- Closes the end of a cross brace and lets it be screwed between the two side channels of a low conveyor for heavy stacks.
- The brace is a rectangular tube, 50 wide and 100 high, with a 4 mm wall and 6 mm corner radii. This part is welded square on its end.
- The channel's web is 6 mm thick, with two 11 mm holes for M10 screws on the brace's vertical centre line, 27 mm above and below its middle.
- Screws go in from outside; nobody can reach into the tube.
- The stack twists the channels outward. Allow 4 kN of pull on each screw.
- 480 a year.

With no access for nuts, the plate itself has to be the nut. I take 10 mm S235, which gives an M10 screw one full diameter of thread, far more than 4 kN needs.

Bending agrees with that thickness. Between the tube's side walls the plate spans 42 mm, so 4 kN in the middle gives 4,000 × 42 / 4 = 42 N m. Spread over about 40 mm of height, that is 63 N/mm². At 6 mm it would be 175, with only four threads left to share the load.

The outline follows the tube, 50 × 100 mm with 6 mm corners, so nothing stands out past the brace and the weld runs round the edge. The blank and its two core holes are laser-cut, then tapped through; the screw tips may run on into the hollow tube.

The part in OpenSCAD (millimetres):

```openscad
// Brace end, lying flat about its middle: the brace's height runs along y, and z = 0 lies on the tube.

$fn = 96;

brace = [50, 100, 4, 6];  // tube: width, height, wall, corner
brace_end_t = 10;
brace_bolts = [-27, 27];
bolt_d = 10;
eps = 0.01;

module plate(w, h, r, t) {
    linear_extrude(t)
        offset(r)
            square([w - 2 * r, h - 2 * r], center = true);
}

difference() {
    plate(brace[0], brace[1], brace[3], brace_end_t);
    for (y = brace_bolts)
        translate([0, y, -eps])
            cylinder(d = bolt_d, h = brace_end_t + 2 * eps);
}
```
